A welding carriage pulls itself along a slotted stainless strip, 2 mm thick. Please design the toothed wheel that engages one row of slots; two of them share a shaft.

- Slots: 4.8 mm along the track, 14 mm across it, pitch 9.425 mm, with square walls.
- The shaft's axis is 25 mm above the strip's top face. At 6.9 rpm the carriage must do 1,100 mm/min, evenly, because the weld shows every jerk.
- Shaft: 12 mm, with a 4 mm wide key whose top is 7.5 mm from the axis.
- Along the shaft, from the bearing's face at zero: the row's centre is at 8.5 mm, and a retaining ring or a gear stands at 17 mm. The bearing's inner ring is 17.1 mm across; its outer ring must not be touched.

Peak pull is 270 N, and one wheel may have to take all of it. Grinding dust lies on the strip. Yearly need: 600.

At 1,100 mm/min and 6.9 rpm one turn must advance about 160 mm, which is 17 slots. The pitch radius is then 25.5 mm, so the pitch line lies 0.5 mm below the strip's top.

The flanks are involutes of the pitch circle itself, because these push a square slot wall at an even speed. Teeth are 4.5 mm thick at 25.8 mm radius, where the flanks begin, 0.3 mm less than the slot, and thin toward the tip at 30 mm radius, so they enter easily. Round roots at 22.7 mm clear the strip by 2.3 mm, and neck the teeth to 4.2 mm at 24.8 mm radius. The 8 mm face leaves 3 mm on either side in the slot.

With the whole pull at its tip, 5.2 mm beyond the neck, a tooth bends at 270 × 5.2 / (8 × 4.2² / 6) = 60 MPa. Shear is only 270 / (4.2 × 8) = 8 MPa. Plain carbon steel would bear both. Wear in the dust decides the material: case-hardened 16MnCr5, with milled teeth, a broached keyway and a ground bore.

The 24 mm hub fills the 17 mm between its neighbours. A 15 mm nose at each end touches only the bearing's inner ring, and lets the wheel fit either way round.

CAD program (OpenSCAD, mm):

```openscad
// Sprocket.

$fn = 96;
eps = 0.01;

LEAD_IN = 0.4;
RAIL_MODULE = 3;
SLOT_W = 4.8;
SPROCKET_TEETH = 17;
SPROCKET_FACE = 8;
SPROCKET_L = 17;
SPROCKET_HUB = 24;
SPROCKET_NOSE = [15, 1];  // diameter, length
SPROCKET_R = RAIL_MODULE * SPROCKET_TEETH / 2;
SPROCKET_TOOTH = SLOT_W - 0.3;
// radii
SPROCKET_ROOT = 22.7;
SPROCKET_FLANK = 25.8;
SPROCKET_TIP = 30;
DRIVE_SHAFT_D = 12;
KEY_W = 4;
KEY_ROOF = 7.8;

FLANK_STEPS = 12;
TIP_STEPS = 4;
ROOT_STEPS = 32;

// A body of revolution about z through [diameter, z] points.
module turned(points) {
    rotate_extrude()
        polygon([for (p = points) [p[0] / 2, p[1]]]);
}

// A bore from z = 0 to length, with a lead-in at each end.
module hub_bore(d, length, keyway = false) {
    wide = d + 2 * LEAD_IN;
    turned([
        [0, -eps], [wide, -eps], [wide, 0], [d, LEAD_IN],
        [d, length - LEAD_IN], [wide, length], [wide, length + eps], [0, length + eps]
    ]);
    if (keyway)
        translate([0, -KEY_W / 2, -eps])
            cube([KEY_ROOF, KEY_W, length + 2 * eps]);
}

// Points of the arc from a to c, with b at its middle.
function arc(a, b, c, steps) =
    let (
        m = (a + c) / 2,
        h = b - m,
        centre = b - h * (h * h + (a - m) * (a - m)) / (2 * h * h),
        u = a - centre,
        v = b - centre,
        start = atan2(u[1], u[0]),
        sweep = 2 * atan2(cross(u, v), u * v)
    )
    [for (i = [0 : steps])
        let (t = start + sweep * i / steps)
        centre + norm(u) * [cos(t), sin(t)]];

function flank(r, side, tooth) =
    let (
        roll = acos(min(SPROCKET_R / r, 1)),
        angle = 360 * tooth / SPROCKET_TEETH
            + side * ((SPROCKET_TOOTH / 2 / SPROCKET_R - tan(roll)) * 180 / PI + roll)
    )
    r * [cos(angle), sin(angle)];

function flank_r(i) = SPROCKET_FLANK + i / FLANK_STEPS * (SPROCKET_TIP - SPROCKET_FLANK);

// Involutes of the pitch circle itself, which drive the slots' square walls at
// an even speed. The round roots clear the slots' edges.
module sprocket_outline() {
    polygon([
        for (k = [0 : SPROCKET_TEETH - 1])
            each concat(
                [for (i = [1 : FLANK_STEPS - 1]) flank(flank_r(i), -1, k)],
                arc(flank(SPROCKET_TIP, -1, k), flank(SPROCKET_TIP, 0, k),
                    flank(SPROCKET_TIP, 1, k), TIP_STEPS),
                [for (i = [FLANK_STEPS - 1 : -1 : 1]) flank(flank_r(i), 1, k)],
                arc(flank(SPROCKET_FLANK, 1, k), flank(SPROCKET_ROOT, 0, k + 0.5),
                    flank(SPROCKET_FLANK, -1, k + 1), ROOT_STEPS)
            )
    ]);
}

// A nose at either end bears on a bearing's inner ring only.
module sprocket_hub() {
    nose = SPROCKET_NOSE[0];
    step = SPROCKET_NOSE[1];
    turned([
        [0, 0], [nose, 0], [nose, step], [SPROCKET_HUB, step],
        [SPROCKET_HUB, SPROCKET_L - step], [nose, SPROCKET_L - step],
        [nose, SPROCKET_L], [0, SPROCKET_L]
    ]);
}

module sprocket() {
    difference() {
        union() {
            translate([0, 0, (SPROCKET_L - SPROCKET_FACE) / 2])
                linear_extrude(height = SPROCKET_FACE)
                    sprocket_outline();
            sprocket_hub();
        }
        hub_bore(DRIVE_SHAFT_D, SPROCKET_L, keyway = true);
    }
}

sprocket();
```
